Background: a hydraulic arm hinges on a level pin between two 12.7 mm cheek plates of a large welded frame. The plates' own holes, 31 mm, are too loose to bear the pin. This part bears it, one on the outside of each cheek.

Requirements:
- Pin: 29.95 mm diameter. It is kept from turning and can be pulled out for service.
- Load: up to 25 kN across the pin on each part.
- The cheek's front edge is rounded to 71.8 mm diameter about the hole; stay inside that edge. Behind the hole the plate runs on.
- On the outer face of one of each pair sit the pin's 39 mm head, which has two flats 31 mm apart, and, beside one flat, a 10 × 24 mm keeper block, its near side 15.8 mm from the pin's axis. The keeper is welded on. The other's outer face takes a 42 mm shim ring and a circlip.
- The frame fits no machine tool, so nothing can be bored after welding.
- 240 a year.

Since the frame cannot be bored later, the hole has to be right before welding. I turn the collar from S355 bar and finish the bore at 30.2 mm. A pair is then welded with a mandrel through both, and the 0.2 mm over nominal lets the mandrel come out and the pin go in. The pin does not turn, so this play causes no steady wear.

Length is 10 mm, of which the lead-in leaves 9.5 mm to bear: 25 kN / (30 × 9.5 mm) = 88 MPa on the bore, which is low for S355.

The outside is 69.85 mm, 1 mm inside the cheek's rounded edge. The keeper's far corner lies 28.5 mm from the axis, so the outer face still has about 5 mm beyond it for weld. A 0.5 mm lead-in at the outer end guides the pin, and a 1 mm chamfer breaks the rim.

With a plain rim, the collar would lack room for its own weld to the cheek. Round the front, the 1 mm ledge takes a fillet of 0.7 mm throat, too small to lay soundly on 12.7 mm plate. A 6 mm fillet, of 4.2 mm throat, fits only behind, on about 88 mm of the rim. It would bear 25 kN / (88 × 4.2 mm) = 68 MPa on average, but its middle lies 26 mm behind the pin's axis, so a full load up or down also twists it by 25 kN × 26 mm = 650 Nm, which brings its ends to about 165 MPa. So the rim has a 5 mm × 45° bevel at the end that lies on the cheek, to be filled with weld all round. Even if only 3 mm of that depth counts, the stress is 25 kN / (π × 60 × 3 mm) = 44 MPa.

CAD program (CadQuery, mm):

```python
"""Pivot collar."""

import cadquery as cq

COLLAR_D, COLLAR_L = 69.85, 10
WELD_BEVEL = 5  # at 45 degrees, round the end that lies on the cheek; filled with weld
LIFT_PIN = 30
LEAD_IN = 0.5
MANDREL_PLAY = 0.2  # the frame fits no machine: its pin holes are finished first, this much over size, and welded in line on a mandrel


bore = LIFT_PIN + MANDREL_PLAY
collar = (
    cq.Workplane("XZ")
    .polyline([
        (bore / 2, 0),
        (COLLAR_D / 2 - WELD_BEVEL, 0),
        (COLLAR_D / 2, WELD_BEVEL),
        (COLLAR_D / 2, COLLAR_L - 1),
        (COLLAR_D / 2 - 1, COLLAR_L),
        (bore / 2 + LEAD_IN, COLLAR_L),
        (bore / 2, COLLAR_L - LEAD_IN),
    ])
    .close()
    .revolve(360, (0, 0, 0), (0, 1, 0))
)

result = collar
```
